At the end of each tail boom a fin has to be anchored to a carbon tube. The fin brings 80 N up or down and 10 N m sideways. It is glued in for good, and we need 240 sockets a year.

Datum: x aft from the tube's end face, z up from the tube's middle. The tube is 25 mm wide and 50 mm high with 4.5 mm corners. The fin's tongue is 60 mm along x and 18 mm wide, centred at x = 35, and comes down from above to z = −9.

Round it all is a thin two-part shell, rounded in section. Its outside is 52 mm wide from z = −33 to 37 at x = −30, and 38 mm wide from z = −17 to 39 at x = 125. Shell and glue take 1.15 mm. Above z = 34.5 the shell is open from x = −1 to 71 for the tongue; the fin's root sits on the shell and covers this opening. Two 4 mm leads come along the top of the tube and turn up into the hollow tongue.

Two shapes at right angles have to meet inside a tapering shell, so I sinter the socket in PA12. Walls can then follow the shell exactly.

A sleeve with a wall of about 2 mm takes the last 59 mm of the tube and closes behind its end. Because the tube is rectangular, the fin cannot turn on it. Right behind is a pocket for the tongue, 60.3 × 18.3 mm and nearly 40 mm deep. The 10 N m act there over a lever of about 26 mm, as a pair of 380 N forces spread along 60 mm of wall.

Two 2 mm bulkheads, 133 mm apart over their outsides, fill the shell's section and are glued to it. A 2.4 mm web on the middle plane joins them to sleeve and pocket. The top is cut at z = 30.5, 4 mm below the edge of the shell's opening. A slot 14 mm wide over the tube lets both leads into the tongue.

The model, in CadQuery:

```python
"""Fin socket. Caps the boom's tube and takes the fin's tongue.
Here x runs forward: the tube's end face is at x = -1500, and its middle at z = 461."""

import math
import cadquery as cq

BOOM_SKIN = 1.0
BOND = 0.15
DRAFT = 1.5
BOOM_TUBE = (25, 50, 4.5, 1, 2250)
BOOM_TUBE_Z = 461
COLLAR = 2
BOOM_Z = 455
BOOM_JOINT_X = -421
BOOM_TAIL_X = -1740
BOOM_TAIL_DEPTH = 32
BOOM_SECTION = (28, 416, BOOM_Z, 495, 2.5, 2.5)
BOOM_ROWS = ((BOOM_TAIL_X + BOOM_TAIL_DEPTH, 11, 460, 484, 500, 2.3, 2.5), (-1625, 19, 444, 476, 500, 2.3, 2.5), (-1470, 26, 428, 464, 498, 2.4, 2.5), (-1350, 27.5, 420, 458, 495, 2.5, 2.5), (-1220, *BOOM_SECTION),
             (-640, *BOOM_SECTION), (-520, 28, 416, BOOM_Z, 501, 2.5, 2.7), (BOOM_JOINT_X, 28, 416, BOOM_Z, 517, 2.5, 3.2), (-330, 28, 416, BOOM_Z, 540, 2.5, 3.8), (-90, 28, 416, BOOM_Z, 540, 2.5, 3.8),
             (20, 28, 416, BOOM_Z, 508, 2.5, 2.9), (130, *BOOM_SECTION), (800, *BOOM_SECTION))
BOOM_TUBE_X = -1500
FIN_SOCKET_XS, TONGUE, TONGUE_X, TONGUE_Z, FIN_NOTCH_Z = (-1575, -1440), (60, 18), -1535, 452, 495.5


def sin(degrees):
    return math.sin(math.radians(degrees))


def cos(degrees):
    return math.cos(math.radians(degrees))


def tan(degrees):
    return math.tan(math.radians(degrees))


def steps(first, last, pitch):
    count = max(round(abs(last - first) / pitch), 1)
    return [first + (last - first) * k / count for k in range(count + 1)]


def eased(rows, x):
    """The row at x, on curves that pass through the rows and never overshoot them."""
    k = min(max(sum(r[0] <= x for r in rows) - 1, 0), len(rows) - 2)
    rates = [[(v - u) / (b[0] - a[0]) for u, v in zip(a, b)] for a, b in zip(rows, rows[1:])]
    slopes = [rates[0], *([2 * p * q / (p + q) if p * q > 0 else 0 for p, q in zip(a, b)] for a, b in zip(rates, rates[1:])), rates[-1]]
    h = rows[k + 1][0] - rows[k][0]
    t = (x - rows[k][0]) / h
    return [(1 + 2 * t) * (1 - t) ** 2 * a + t * (1 - t) ** 2 * h * p + t * t * (3 - 2 * t) * b + t * t * (t - 1) * h * q for a, b, p, q in zip(rows[k], rows[k + 1], slopes[k], slopes[k + 1])][1:]


def block(xs, ys, zs):
    size = [abs(b - a) for a, b in (xs, ys, zs)]
    return cq.Workplane("XY").box(*size, centered=False).translate((min(xs), min(ys), min(zs)))


def quarter(across, high, fullness, inset):
    """A quarter of a rounded section, from its parting line to its crown, leaning in by the draft."""
    def point(angle):
        c, s = abs(cos(angle)), abs(sin(angle))
        r = (c ** fullness + s ** fullness) ** (-1 / fullness)
        return cq.Vector((across - tan(DRAFT) * high * r * s) * r * c, high * r * s)
    ways = [(point(angle), point(min(angle + 0.1, 90)) - point(max(angle - 0.1, 0))) for angle in steps(0, 90, 7.5)]
    points = [p + cq.Vector(-way.y, way.x).normalized() * inset for p, way in ways]
    return [(across - inset, 0), *((p.x, p.y) for p in points[1:-1]), (0, points[-1].y)]


def boom_arch(x, side, inset):
    """Two quarters as one curve, from the top parting line to the bottom one."""
    width, bottom, mid, top, below, above = eased(BOOM_ROWS, x)
    first, second = quarter(top - mid, width, above, inset), quarter(mid - bottom, width, below, inset)
    points = [*first, *((-u, v) for u, v in second[-2::-1])]
    return cq.Edge.makeSpline([cq.Vector(x, side * v, mid + u) for u, v in points], parameters=list(range(len(points))))


def boom_section(x, inset):
    return cq.Wire.assembleEdges([boom_arch(x, side, inset) for side in (1, -1)])


def boom_body(x0, x1, inset=0.0):
    return cq.Workplane(obj=cq.Solid.makeLoft([boom_section(x, inset) for x in steps(x0, x1, 14)]))


BOOM_INSET = BOOM_SKIN + BOND


def boom_bar(grow, x0, x1):
    """A bar with the outline of the boom's tube, larger by grow all round."""
    width, height, corner, *_ = BOOM_TUBE
    return (
        cq.Workplane("YZ", origin=(x0, 0, BOOM_TUBE_Z))
        .rect(width + 2 * grow, height + 2 * grow)
        .extrude(x1 - x0)
        .edges("|X")
        .fillet(corner + grow)
    )


def tongue_block(grow, top):
    return block((TONGUE_X - TONGUE[0] / 2 - grow, TONGUE_X + TONGUE[0] / 2 + grow), (-TONGUE[1] / 2 - grow, TONGUE[1] / 2 + grow), (TONGUE_Z - grow, top))


DOOR_Z = BOOM_TUBE_Z + BOOM_TUBE[1] / 2 + COLLAR


def tongue_door():
    """The tail's leads come in over the tube."""
    return block((TONGUE_X, FIN_SOCKET_XS[1] + 1), (-7, 7), (DOOR_Z, DOOR_Z + 8))


x0, x1 = FIN_SOCKET_XS
top = FIN_NOTCH_Z - 4

result = (
    boom_bar(COLLAR, BOOM_TUBE_X - 4, x1 - 2)
    .union(tongue_block(COLLAR, top))
    .union(block((x0 + 2, TONGUE_X), (-1.2, 1.2), (TONGUE_Z, top)))
    .union(block((x0 + 2, x1 - 2), (-1.2, 1.2), (400, TONGUE_Z + 1)))
    .union(block((x0 + 1, x0 + 3), (-40, 40), (400, top)))
    .union(block((x1 - 3, x1 - 1), (-40, 40), (400, top)))
    .intersect(boom_body(x0, x1, BOOM_INSET + 0.05))
    .cut(boom_bar(BOND, BOOM_TUBE_X, x1 + 1))
    .cut(tongue_block(BOND, 510))
    .cut(tongue_door())
)
```
